- Ends the sideways travel of a router's carriage in both directions, and carries its home switch.
- Datum: carriage middle, bridge's front face, bridge's top.
- It is held on the back of the carriage plate, 30 ahead of the bridge, by M6 threads at 64 and 44 left, 19 up. The plate's edge is 74 left.
- Two fixed stops on the bridge lie 15 back and rise 12, or 18 with the narrower heads of their screws. Their facing sides are 636 apart; the carriage needs 612 of travel. Buffers are 12 in diameter, 6 thick, with M4 studs 5 long.
- The switch, 36 x 18 x 18, has two M3 holes 10.5 apart, at 79 back and centred 17 up. Its target is an M6 screw head on the bridge, 6 high, 10 across and 66 back, centred 7.5 beyond the left stop's facing side. The switch, on the arm's left, comes over it there with a gap of 2.
- A bracket passes 41.5 above the bridge.
- Between carriage plate and bridge, the upper rail's carriages rise 2 above the bridge.
- Load: 1.7 kN if the drive stalls on a stop.
- 200 a year.

Travel sets the arm: 636 - 612 - 2 x 6 leaves 12 mm between the buffers. One arm with a buffer on each face therefore serves both stops.

At a stall the arm bends at its root, 29 mm from the buffer: 1.7 kN x 29 = 49 N m. At 12 thick and 32 tall that is about 64 MPa, safe for 6061-T6. The foot is 16 thick, and its 20 mm screw spacing sees about 2.3 kN on the worse M6.

The part is an L milled from one block, with a 7 mm radius in the inner corner. A bent sheet bracket would spring at each stop. The lug runs from 3 to 35 above the bridge, clear of bridge and bracket, and its foot passes 1 mm over the rail's carriages. The arm hangs lower than the top of the switch's target, but the left stop halts it 6 + 7.5 - 5 = 8.5 mm short of that head.

The arm reaches 88 back to carry the switch. Its M3 and M4 holes are threaded right through, so the buffers screw in from both sides.

CAD program (build123d, mm):

```python
"""Stop lug. Heights count from the middle of the bridge, 80 below its top."""

from functools import cache
from build123d import *

UP = (0, 0, 1)
LEFT = (-1, 0, 0)
FRONT = (0, -1, 0)
SIDES = (-1, 1)
HANGING = (Align.CENTER, Align.CENTER, Align.MAX)
PITCH = {3: 0.5, 4: 0.7, 5: 0.8, 6: 1, 8: 1.25, 10: 1.5, 12: 1.75}
CORE = {3: 2.5, 4: 3.3, 5: 4.2, 6: 5, 8: 6.8, 10: 8.5, 12: 10.2}
CLEARANCE = {3: 3.4, 4: 4.5, 5: 5.5, 6: 6.6, 8: 9, 10: 11, 12: 13.5}
GUIDE_H = 30
SWITCH_W = 18
SWITCH_GAP = 2
SWITCH_HOLES = [(4, a * 5.25) for a in SIDES]
BRIDGE_H = 160
STOP_Y = 15
X_BUFFER_Z = 89
LUG_X, LUG_REAR, LUG_Z, LUG_FOOT, LUG_TOE, LUG_SCREWS, X_SWITCH_Y = (-94, -82), 88, (83, 115), 16, -34, (-64, -44), 75
X_SWITCH_Z = BRIDGE_H / 2 + 6 + SWITCH_GAP + SWITCH_W / 2  # over the head of its M6 target


def seats(out, points):
    """Places on a face whose outward normal is out: holes and screws run along -z from them."""
    return [Location(Plane(origin=p, z_dir=out)) for p in points]


def drill(out, points, d, depth):
    with Locations(*seats(out, points)):
        Cylinder(d / 2, depth, align=HANGING, mode=Mode.SUBTRACT)


def tap(out, points, m, depth, blind=False):
    drill(out, points, m, depth)
    if blind:
        drill(out, points, CORE[m], depth + 3 * PITCH[m])


def rounded(corners, holes=()):
    """A section from corners (x, y) or (x, y, radius), less holes given in the same way."""
    with BuildSketch() as section:
        Polygon(*[c[:2] for c in corners], align=None)
        for x, y, radius in [c for c in corners if len(c) == 3]:
            fillet(section.vertices().sort_by_distance((x, y, 0))[0], radius)
        for hole in holes:
            add(rounded(hole), mode=Mode.SUBTRACT)
    return section.sketch


@cache
def make_stop_lug():
    """Its foot lies on the carriage plate's back; its arm carries a buffer for each stop, and the home switch."""
    (left, right), sole, instep = LUG_X, -GUIDE_H, LUG_FOOT - GUIDE_H
    section = rounded([(left, sole, 3), (LUG_TOE, sole), (LUG_TOE, instep, 3), (right, instep, 7), (right, LUG_REAR, 2), (left, LUG_REAR, 2)])
    with BuildPart() as lug:
        extrude(Plane.XY.offset(LUG_Z[0]) * section, amount=LUG_Z[1] - LUG_Z[0], dir=UP)
        drill(FRONT, [(x, sole, sum(LUG_Z) / 2) for x in LUG_SCREWS], CLEARANCE[6], LUG_FOOT)
        tap(LEFT, [(left, X_SWITCH_Y + y, X_SWITCH_Z + z) for y, z in SWITCH_HOLES], 3, right - left)
        tap(LEFT, [(left, STOP_Y, X_BUFFER_Z)], 4, right - left)
    return lug.part


result = make_stop_lug()
```
